- Makes the turning field of a 400 V, 50 Hz, eight-pole motor; shown here with a quarter cut away.
- Datum: the axis, and the core's two end faces.
- Core: bore 156, 175 long, 48 slots from radius 79.5 to 102.8, lined with 0.3 mm film that stands 3 mm out at each end. 37 slots remain, over 277.5 degrees.
- The wound stator slides over a rotor of 155 and a bearing carrier of 138 diameter.
- Housing bore outside the heads: 237 at its narrowest. Fixed parts begin 58 mm from the front face and 80 from the rear.
- Three thermal switches, 9 mm in diameter, lie on the rear head, one per phase.
- 3.7 A a phase, continuous, cooled by oil.
- 600 a year.

Copper wire is drawn into the slots, and the heads are formed, laced and impregnated into one solid body. Each conductor is two 0.8 mm wires, 1.0 mm² together, so 3.7 A makes 3.7 A/mm², moderate for a winding in oil.

The coil sides fill what film and caps leave of each slot. The heads start 4 mm off the core, just past the film's ends, so no wire bends over a bare iron edge. They flare outward from the bore side and end at radii 83 to 111. The inside never comes under 79.5, so rotor and carrier pass. The outside keeps at least 7 mm from the housing, where oil can flow.

Each head ends 46 mm from the core, which leaves 34 mm behind the rear one for the leads. Three round beds 3 mm deep, at radius 97, hold the switches against the copper. Both heads end flush with the cut core.

The model, in FreeCAD:

```python
"""Stator winding. Eight poles and three phases in one layer, two slots to a pole and phase; both heads are sawn through at the open quarter."""

import FreeCAD as App
import Part
from FreeCAD import Vector
from math import cos, radians, sin, tan

CUT_ARC = 90  # the open quarter, from the top to the front
CORE_L = 175
STATOR_SLOTS = 48
TOOTH_W = 5.4
SLOT_SHOULDER_R = 79.5
SLOT_END_R = 99
SLOT_PITCH = 360 / STATOR_SLOTS
STATOR_ARC = 360 - CUT_ARC + SLOT_PITCH  # the stator is cut through two teeth; at the top it stands one slot out of the housing
ALL_SLOT_ANGLES = [CUT_ARC + SLOT_PITCH * (k + 0.5) for k in range(STATOR_SLOTS)]
SLOT_ANGLES = ALL_SLOT_ANGLES[:round(STATOR_ARC / SLOT_PITCH)]  # those that the cut leaves
LINER_T = 0.3
CAP_LAP = 4
CAP_BEND = 0.5
HEAD_GAP, HEAD_FLARE, HEAD_L, HEAD_NECK_R, HEAD_R, HEAD_ROUND = 4, 24, 46, (79.5, 103), (83, 111), 13
SWITCH_D = 9
SWITCH_H = 6
SWITCH_SINK = 3
SWITCH_R = sum(HEAD_R) / 2
SWITCH_ANGLES = [217.5 + 2 * SLOT_PITCH * k for k in range(3)]  # one on a coil of each phase
ORIGIN = Vector(0, 0, 0)
Z = Vector(0, 0, 1)


def polar(r, angle, z=0):
    return Vector(r * cos(radians(angle)), r * sin(radians(angle)), z)


def outline(*corners):
    """A closed outline through (r, z) corners. A third number rounds the corner."""
    points = [Vector(c[0], 0, c[1]) for c in corners]
    edges, ends = [], []
    for i, corner in enumerate(points):
        size = corners[i][2] if len(corners[i]) == 3 else 0
        back = (points[i - 1] - corner).normalize()
        ahead = (points[(i + 1) % len(points)] - corner).normalize()
        half = back.getAngle(ahead) / 2
        start = corner + back * (size / tan(half))
        end = corner + ahead * (size / tan(half))
        if size:
            inward = (back + ahead).normalize()
            edges.append(Part.Arc(start, corner + inward * (size / sin(half) - size), end).toShape())
        ends.append((start, end))
    for i in range(len(ends)):
        edges.append(Part.LineSegment(ends[i - 1][1], ends[i][0]).toShape())
    return Part.Face(Part.Wire(Part.sortEdges(edges)[0]))


def slot_half_width(r, inset=0):
    return r * tan(radians(SLOT_PITCH / 2)) - (TOOTH_W / 2 + inset) / cos(radians(SLOT_PITCH / 2))


def coil_side():
    """What liner and cap leave of a slot, along x and from head to head."""
    start = SLOT_SHOULDER_R + LINER_T
    lap = SLOT_SHOULDER_R + CAP_LAP
    end_r = SLOT_END_R * sin(radians(SLOT_PITCH / 2)) - TOOTH_W / 2 - LINER_T
    end = Vector(SLOT_END_R, 0, 0) + polar(end_r, 90 + SLOT_PITCH / 2)
    half = [
        (end.x, end.y),
        (lap, slot_half_width(lap, LINER_T)),
        (lap, slot_half_width(lap, 2 * LINER_T)),
        (start, slot_half_width(start, 2 * LINER_T)),
    ]
    points = [Vector(x, y, -HEAD_GAP) for x, y in half]
    points += [Vector(x, -y, -HEAD_GAP) for x, y in reversed(half)]
    bottom = Part.Arc(points[-1], Vector(SLOT_END_R + end_r, 0, -HEAD_GAP), points[0]).toShape()
    profile = Part.Face(Part.Wire(Part.makePolygon(points).Edges + [bottom]))
    side = profile.extrude(Vector(0, 0, CORE_L + 2 * HEAD_GAP))
    bends = [e for e in side.Edges if e.Length > CORE_L and e.CenterOfMass.x < start + 0.01]
    return side.makeFillet(CAP_BEND, bends)


def head_section():
    """A winding head, with z = 0 on the core's face."""
    return outline((HEAD_NECK_R[0], HEAD_GAP), (HEAD_NECK_R[1], HEAD_GAP), (HEAD_R[1], HEAD_FLARE, HEAD_ROUND), (HEAD_R[1], HEAD_L, HEAD_ROUND), (HEAD_R[0], HEAD_L, HEAD_ROUND))


section = head_section().rotated(ORIGIN, Z, CUT_ARC)
head = section.revolve(ORIGIN, Z, STATOR_ARC)
side = coil_side()
sides = [side.rotated(ORIGIN, Z, angle) for angle in SLOT_ANGLES]
winding = head.mirror(ORIGIN, Z).multiFuse(sides + [head.translated(Vector(0, 0, CORE_L))]).removeSplitter()
for angle in SWITCH_ANGLES:  # beds of the thermal switches
    winding = winding.cut(Part.makeCylinder(SWITCH_D / 2, SWITCH_H, polar(SWITCH_R, angle, CORE_L + HEAD_L - SWITCH_SINK)))

result = winding
Part.show(result)
```
